Top and ends of a hand-sized control box, please, with the operator's switches in it. The box is 250 mm long, 150 mm from front to back and 100 mm high. An operator may hold it by its two ends.

The lower half already exists: a U of 1.5 mm sheet with floor, front and back, 246.4 mm long, its walls 98.2 mm high, with their top corners rounded to 3 mm so that they clear the cover's bends. Each end has a tab with two M4 nuts, 14 mm above the floor's underside and 48 mm to each side of the middle.

The cover carries four toggle switches with M12 bushes; their bodies are 20 x 30 mm and reach 30 mm down. It also carries a press-in battery gauge, 80 x 9 mm and 16 mm deep. Below, a terminal strip fills the box to a height of 24 mm. Ten a year, dry use.

The lower half supplies front and back, so the cover is a plain inverted U with two bends: 1.5 mm 5052-H32, laser-cut, folded and powder coated. It is 250 mm over its ends, which leaves 0.3 mm to the base on each side, and lifts straight off after four M4 screws. The lower corners of its ends lie just where an operator's fingers do, and square ones in 1.5 mm sheet would dig in, so they are rounded to 3 mm. All cut edges are deburred before the cover is coated.

The switches sit in two pairs, 42 mm apart within a pair and with 96 mm between the pairs. The outer ones are 35 mm from the ends, within reach of the thumbs of someone holding the box there. Their holes are 12.3 mm. They lie on the middle line, where the bodies hang well clear of the front and back walls and of the terminal strip.

The gauge's slot lies left of the middle, 52 mm in front of the switches' line and clear of their bodies. It is cut to 80 x 9 mm for the gauge's snap fit. Its edges are masked for the powder coat, which at 0.06 to 0.1 mm on each edge would leave the slot up to 0.2 mm too tight.

CAD program (CadQuery, mm):

```python
"""Station cover."""

import cadquery as cq

SIDES = (-1, 1)  # front, back
THIN = 1.5
CLEAR = {3: 3.4, 4: 4.5, 5: 5.5, 6: 6.6, 8: 9, 10: 11}
STATION = (250, 150, 100)
TAB_SCREW_Z = 14
TOGGLE_X = (-90, -48, 48, 90)
TOGGLE_D = 12
GAUGE = (80, 9)
GAUGE_AT = (-45, -52)
FINGER_R = 3  # lower corners of the ends, where the operator's fingers lie


def channel(wide, long, high, t):
    """A U of sheet, bent at a radius of one thickness: its back on top, its legs down to z = 0."""
    upright = (True, True, False)
    inside = cq.Workplane("XY").box(wide - 2 * t, long, high - t, centered=upright).edges("|Y and >Z").fillet(t)
    return cq.Workplane("XY").box(wide, long, high, centered=upright).edges("|Y and >Z").fillet(2 * t).cut(inside)


def tab_width(size):
    return size[1] - 30


def tab_screws(size):
    return [(k * (tab_width(size) / 2 - 12), TAB_SCREW_Z) for k in SIDES]


def box_cover(size):
    screws = cq.Workplane("YZ").pushPoints(tab_screws(size)).circle(CLEAR[4] / 2).extrude(size[0], both=True)
    return channel(*size, THIN).cut(screws)


gauge = (
    cq.Workplane("XY", origin=(*GAUGE_AT, STATION[2]))
    .box(*GAUGE, 2 * THIN)
    .edges("|Z")
    .fillet(1)
)

result = (
    box_cover(STATION)
    .edges("|X and <Z")
    .fillet(FINGER_R)  # all cut edges are deburred too
    .faces(">Z")
    .workplane(origin=(0, 0, STATION[2]))
    .pushPoints([(x, 0) for x in TOGGLE_X])
    .hole(TOGGLE_D + 0.3, THIN)
    .cut(gauge)
)
```
